Design the piece that clamps an arm tube into the side of a robot's shoulder pulley.

The origin is on the tube's axis, level with the shoulder axle; x runs up the tube, z away from the pulley.

- Tube: 15 outside, starting at x 16.5. The pulley has the other half of its seat, in a flat face at z −0.3 that ends at radius 32.2 round the axle.
- Two M3 × 20 screws come through the pulley at x 21.3, y ±11.5, and end at z 7.9.
- A hub of 14 mm radius surrounds the axle. The gripper servo's lead comes out of the tube's end and leaves between the hub and this piece; that way stays open.
- Another pulley turns past at z 11.3; nothing may touch it.
- The arm passes up to 1.33 N m through this joint, bending the tube in the xy plane.

Indoor use. 200 are needed a year.

The passing pulley sets the height: the saddle ends at z 10.7, which leaves 0.6 of air and 3.2 of wall over the tube.

It starts with the tube at x 16.5 and follows the pulley's rim at radius 32.2, to hold as much length as there is. Its face stands at z 0.3, so a 0.6 gap stays open and the screws squeeze the tube, not the two faces.

The lock nuts sit in hexagonal pockets 7.1 deep, below the top, with 3.3 mm of material under them.

It is a solid PETG print, stood on its inner end. The half-round seat then prints upright, and the screws pull along the layers.

CAD program (FreeCAD, mm):

```python
"""Saddle. Clamps the upper arm tube into the shoulder pulley; z = 0 is the tube's axis"""

import math
import FreeCAD as App
import Part
from FreeCAD import Vector

PUSH = 0.2  # play round the nuts
M3_HOLE = 3.4
NUT = {2: (4, 1.6, 2.2), 3: (5.5, 2.4, 4), 4: (7, 3.2, 5), 8: (13, 6.8, 9.2)}  # across flats, height, height with nylon ring
TUBE_D = 15
BELT_PITCH = 2
BELT_LAND = 0.254
WHEEL_TEETH = 102
WHEEL_PITCH_R = WHEEL_TEETH * BELT_PITCH / math.tau
WHEEL_R, FLANGE_R = WHEEL_PITCH_R - BELT_LAND, 33.2
TUBE_START = 16.5  # the upper arm tube stops short of the hub, and the servo lead comes out there
SADDLE_SCREWS = [(21.3, -11.5), (21.3, 11.5)]
SADDLE_W, SADDLE_T, CLAMP_GAP = 31.5, 10.7, 0.6
SADDLE_NUT_Z = 3.6


def nut_section(size):
    r = (NUT[size][0] + PUSH) / 2 / math.cos(math.pi / 6)
    points = [Vector(r * math.cos(i * math.pi / 3), r * math.sin(i * math.pi / 3), 0) for i in range(6)]
    return Part.Face(Part.makePolygon(points + points[:1]))


def nut_pocket(size, depth):
    """Room that keeps a nut from turning, from z = 0 down."""
    return nut_section(size).extrude(Vector(0, 0, -depth))


z = CLAMP_GAP / 2
y = SADDLE_W / 2
x = math.sqrt(WHEEL_R**2 - y**2)
sides = Part.makePolygon([Vector(x, y, z), Vector(TUBE_START, y, z), Vector(TUBE_START, -y, z), Vector(x, -y, z)])
rim = Part.Arc(Vector(x, -y, z), Vector(WHEEL_R, 0, z), Vector(x, y, z)).toShape()
profile = Part.Face(Part.Wire(sides.Edges + [rim]))
saddle = profile.extrude(Vector(0, 0, SADDLE_T - CLAMP_GAP / 2))

saddle = saddle.cut(Part.makeCylinder(TUBE_D / 2, FLANGE_R, Vector(FLANGE_R, 0, 0), Vector(-1, 0, 0)))

for x, y in SADDLE_SCREWS:
    saddle = saddle.cut(Part.makeCylinder(M3_HOLE / 2, SADDLE_T, Vector(x, y, 0)))
    saddle = saddle.cut(nut_pocket(3, SADDLE_T - SADDLE_NUT_Z).translated(Vector(x, y, SADDLE_T)))

result = saddle.removeSplitter()
Part.show(result)
```
